Upright, this part closes a spinning top's flywheel housing; turned over, it is a car's underside. Heights are from the toy's floor, x and y from the spin axis. The bowl below has a 45.75 mm rebate at 43.2 mm, and 3.8 mm screw bosses up to 46 mm, at 21 mm radius, −30° and 150°. Two 3 mm axles lie at y = ±9.25 mm, height 54.5 mm, with 15 mm wheels from x = 9 to 12.7 mm each side, standing 1.5 mm proud. A gear tray below shuts them in against 20 N; its four 4.2 mm posts, at x = ±6, y = ±17.3 mm, end at 57.4 mm and scatter by 0.2 mm. Hooks 4.3 mm wide catch at 59.05 mm, y = −14.5 and 19.1 mm. Pins 3.9 by 6.4 mm enter at x = ±19 mm. On the spin axis the flywheel's 7 mm dog ends at 60.2 mm, where the launcher above, which carries hooks and pins, drives it. The axle at y = 9.25 mm bears a crown gear from x = 1.6 to 7 mm, which is 10 mm across only between 2.6 and 5 mm. A skid's foot, 2.6 by 1.6 mm with its long side at −71°, stands in the deck at x = −16.3, y = −10.8 mm; it must slide up by 2.5 mm, until the skid's bridge, whose top lies at 48.4 mm, meets a stop. Make 200,000 yearly.

Tyres that reach 62 mm and stand 1.5 mm proud put the deck's outer face at 60.5 mm. The deck is 1.2 mm thick, so the hooks catch 0.25 mm under it. Below it hangs a drum 45.5 mm across with a 1.3 mm wall, which drops into the bowl's rebate.

This is a moulding in ABS, and one core forms the inside and all the deck's windows. For that the axle bearings are slots open at the bottom, in webs 1.4 mm thick; the axles drop in and the tray closes them.

Four tight sockets would fight the scatter of the posts. One post therefore stands in a round socket, the one across the diagonal in a slot with 0.5 mm of travel, and the other two on flat seats. Screw holes of 2.4 mm allow for the same scatter. Notches in the drum fit over the bowl's bosses and fix the angle between the two.

The part in FreeCAD (millimetres):

```python
"""Chassis."""

import FreeCAD as App
import Part
from FreeCAD import Vector
from math import atan2, cos, radians, tan

DRAFT = 0.7
RIB = 1.2
PLAY = 0.15
SLIP = 0.1  # on the diameter, where a post stands in its socket
SIDES = (1, -1)
CLEAR_D = 2.2
COUNTERBORE_D = 4.1
TUBE_D = 6.2
SEAT_T = 1.3
LEG_X = 19
PLUG_W = 3.7
PLUG_L = 6.2
PLUG_DRAFT = 0.55
SHIFT = 0.3
LEDGE_Z = 43.2
DRUM_R = 22.75
DRUM_WALL = 1.3
DECK_Z = 60.5
DECK_T = 1.2
CEILING_Z = DECK_Z - DECK_T
SHAFT_D = 3
BELLY_MODULE, FLY_TEETH, CHANGE_TEETH = 0.5, 10, 27
BEVEL_MODULE, PINION_TEETH, CROWN_TEETH = 0.6, 10, 16
AXLE_Y = BELLY_MODULE * (FLY_TEETH + CHANGE_TEETH) / 2
AXLE_Z = 54.5
WHEEL_X = 9.05
WHEEL_W = 3.6
TYRE_D = 15
PLATE_Z = 45.8
PLATE_T = 1.5
PLATE_W = 18
PLATE_TOP = PLATE_Z + PLATE_T
BEARING_T, BEARING_W, BEARING_Z = 1.4, 6, AXLE_Z - (SHAFT_D + PLAY) / 2
BEARING_X = (PLATE_W / 2 - BEARING_T, PLATE_W / 2)
CROWN_BACK = 5
DOG_D = 7
POST_X, POST_Y, POST_D, POST_TOP, SPIGOT_H = 6, 17.3, 4.4, 57.4, 0.8
PLATE_SCREWS = [(sx * POST_X, sy * POST_Y) for sx in SIDES for sy in SIDES]
POST_SLOT, PLATE_CLEAR_D, PLATE_COUNTERBORE_D = 0.5, 2.4, 4.4  # room for the scatter of the posts' distances; the holes are ISO 273 medium
BOWL_SCREW_R, BOWL_SCREW_ANGLE, BOWL_BOSS_D, BOWL_BOSS_TOP = 21, -30, 3.8, 46
BOWL_SCREWS = [App.Placement(Vector(), App.Rotation(Vector(0, 0, 1), BOWL_SCREW_ANGLE + turn))
               * App.Placement(Vector(BOWL_SCREW_R, 0, 0), App.Rotation()) for turn in (0, 180)]
DECK_TRIM_X = 15.3
DECK_TRIM_Y = (-11, 5)
CATCH_Y = (14.5, 19.1)
CATCH_W = 5.4
SKID_X = -20
SKID_ANGLE = -71
SKID_REACH = 11.4
SKID_T = 1.6
SKID_W = 2.6
SKID_BRIDGE = (45.4, 48.4)
SKID_PUSH = 2.3
SKID = App.Placement(Vector(SKID_X, 0, 0), App.Rotation(Vector(0, 0, 1), SKID_ANGLE))
SKID_TRAVEL = SKID_PUSH + 0.2


def block(x, y, z):
    """A box between pairs of coordinates."""
    return Part.makeBox(*(abs(b - a) for a, b in (x, y, z)), Vector(min(x), min(y), min(z)))


def pillar(d, root, tip, draft=DRAFT):
    """A round boss or cored hole, d across at its root, that narrows toward its tip."""
    root = Vector(*root)
    way = Vector(*tip) - root
    if not draft:
        return Part.makeCylinder(d / 2, way.Length, root, way)
    return Part.makeCone(d / 2, d / 2 - way.Length * tan(radians(draft)), way.Length, root, way)


def wedge(x, y, z, draft=DRAFT):
    """A rib or cored slot between pairs of coordinates, that narrows from the first to the second z."""
    a, b, h = abs(x[1] - x[0]) / 2, abs(y[1] - y[0]) / 2, abs(z[1] - z[0])
    lean = h * tan(radians(draft))
    solid = Part.makeWedge(-a, 0, -b, -b + lean, -a + lean, a, h, b, b - lean, a - lean)
    solid.Placement = App.Placement(Vector(sum(x) / 2, sum(y) / 2, z[0]),
                                    App.Rotation(Vector(1, 0, 0), 90 if z[1] > z[0] else -90))
    return solid


def slot(start, end, r, normal=Vector(0, 0, 1)):
    """The outline of a slot between the centres of its round ends."""
    along = (end - start).normalize() * r
    side = normal.cross(along)
    return Part.Wire([
        Part.LineSegment(start - side, end - side).toShape(),
        Part.Arc(end - side, end + along, end + side).toShape(),
        Part.LineSegment(end + side, start + side).toShape(),
        Part.Arc(start + side, start - along, start - side).toShape(),
    ])


def cone_point(teeth, mate, height):
    """Radius of a bevel gear's point that lies so many modules above the pitch cone, at the heel."""
    return BEVEL_MODULE * (teeth / 2 + height * cos(atan2(teeth, mate)))


def deck_windows():
    """For the wheels, the latch's hooks, the launcher's pins and the dog."""
    z, half = (CEILING_Z, DECK_Z), ((TYRE_D / 2 + 0.5) ** 2 - (CEILING_Z - AXLE_Z) ** 2) ** 0.5
    pin = (PLUG_L - PLUG_W) / 2
    return [*(block((sx * PLATE_W / 2, sx * (WHEEL_X + WHEEL_W + 0.4)), (sy * AXLE_Y - half, sy * AXLE_Y + half), z) for sx in SIDES for sy in SIDES),
            *(block((-CATCH_W / 2, CATCH_W / 2), [side * y for y in CATCH_Y], z) for side in SIDES),
            *(Part.Face(slot(Vector(side * LEG_X, -pin, CEILING_Z), Vector(side * LEG_X, pin, CEILING_Z), PLUG_W / 2 + 2 * PLAY)).extrude(Vector(0, 0, DECK_T)) for side in SIDES),
            pillar(DOG_D + 1.2, (0, 0, CEILING_Z), (0, 0, DECK_Z), 0)]


def skid_guide(grow):
    """The way of the skid's foot, or the sleeve round it, whose end stops the skid."""
    x, y = SKID_W / 2 + grow, SKID_T / 2 + grow
    z, draft = ((DECK_Z, SKID_BRIDGE[1] + SKID_TRAVEL), -PLUG_DRAFT) if grow < 1 else ((CEILING_Z, SKID_BRIDGE[1] + SKID_TRAVEL), DRAFT)
    return wedge((SKID_REACH - x, SKID_REACH + x), (-y, y), z, draft).transformed(SKID.toMatrix())


def screw_notch(place, width, z, draft):
    """A notch that runs from a bowl screw out through the drum's wall."""
    tip_r = width / 2 - abs(z[1] - z[0]) * tan(radians(draft))
    outlines = [slot(Vector(0, 0, h), Vector(4, 0, h), r) for h, r in zip(z, (width / 2, tip_r))]
    return Part.makeLoft(outlines, True, True).transformed(place.toMatrix())


drum = pillar(2 * DRUM_R, (0, 0, LEDGE_Z), (0, 0, DECK_Z))
within = pillar(2 * DRUM_R - DRUM_WALL, (0, 0, LEDGE_Z), (0, 0, DECK_Z))
chassis = drum.makeFillet(0.8, [e for e in drum.Edges if e.CenterOfMass.z > DECK_Z - 0.01])
chassis = chassis.cut(pillar(2 * (DRUM_R - DRUM_WALL), (0, 0, LEDGE_Z), (0, 0, CEILING_Z)))

# Screw seats for the gear plate's posts. A round socket beside the crown gear locates the plate, a slot across the diagonal clocks it, and two seats are flat
socket, located, clocked = POST_D - 2 * (POST_TOP - PLATE_TOP) * tan(radians(DRAFT)) + SLIP, PLATE_SCREWS[0], PLATE_SCREWS[-1]
for x, y in PLATE_SCREWS:
    chassis = chassis.fuse(pillar(TUBE_D, (x, y, CEILING_Z), (x, y, POST_TOP - SPIGOT_H * ((x, y) in (located, clocked))))).removeSplitter()
    chassis = chassis.cut(pillar(PLATE_CLEAR_D, (x, y, POST_TOP), (x, y, DECK_Z), 0))
    chassis = chassis.cut(pillar(PLATE_COUNTERBORE_D, (x, y, POST_TOP + SEAT_T), (x, y, DECK_Z), 0))
chassis = chassis.cut(pillar(socket, (*located, POST_TOP), (*located, POST_TOP - SPIGOT_H), 0))
centre = Vector(*clocked, POST_TOP)
reach = Vector(POST_X, POST_Y, 0).normalize() * (POST_SLOT / 2)
chassis = chassis.cut(Part.Face(slot(centre - reach, centre + reach, socket / 2)).extrude(Vector(0, 0, -SPIGOT_H)))

# Axle bearings, which the gear plate's walls shut
for sx in SIDES:
    for y in (AXLE_Y, -AXLE_Y):
        chassis = chassis.fuse(wedge([sx * x for x in BEARING_X], (y - BEARING_W / 2, y + BEARING_W / 2), (CEILING_Z, BEARING_Z))).removeSplitter()
for side in SIDES:
    outline = slot(Vector(-PLATE_W / 2, side * AXLE_Y, 2 * BEARING_Z - AXLE_Z), Vector(-PLATE_W / 2, side * AXLE_Y, AXLE_Z),
                   (SHAFT_D + PLAY) / 2, Vector(1, 0, 0))
    chassis = chassis.cut(Part.Face(outline).extrude(Vector(PLATE_W, 0, 0)))

# Room for the crown gear, and a rib that balances the gears and the skid about the spin axis
crown_d = 2 * cone_point(CROWN_TEETH, PINION_TEETH, 1 - SHIFT)
crown_room = pillar(crown_d + 0.5, (2, AXLE_Y, AXLE_Z), (CROWN_BACK + 0.4, AXLE_Y, AXLE_Z), 0)
chassis = chassis.cut(crown_room.common(block((0, 9), (0, POST_Y - TUBE_D / 2), (CEILING_Z, DECK_Z))))
chassis = chassis.fuse(wedge((DECK_TRIM_X - RIB / 2, DECK_TRIM_X + RIB / 2), DECK_TRIM_Y, (CEILING_Z, BOWL_BOSS_TOP))).removeSplitter()

# Screw notches down to the bowl's bosses
for place in BOWL_SCREWS:
    tube = pillar(TUBE_D + 0.3, (0, 0, CEILING_Z), (0, 0, BOWL_BOSS_TOP)).transformed(place.toMatrix())
    chassis = chassis.fuse(tube.common(within)).removeSplitter()
    chassis = chassis.cut(screw_notch(place, BOWL_BOSS_D + 2 * PLAY, (BOWL_BOSS_TOP, LEDGE_Z), -5))
    chassis = chassis.cut(screw_notch(place, COUNTERBORE_D - 0.1, (BOWL_BOSS_TOP + SEAT_T, DECK_Z), -DRAFT))
    chassis = chassis.cut(pillar(CLEAR_D, (0, 0, BOWL_BOSS_TOP), (0, 0, DECK_Z), 0).transformed(place.toMatrix()))
chassis = chassis.fuse(skid_guide(PLAY + RIB).common(within)).removeSplitter()
chassis = chassis.cut([*deck_windows(), skid_guide(PLAY)])

result = chassis.removeSplitter()
Part.show(result)
```
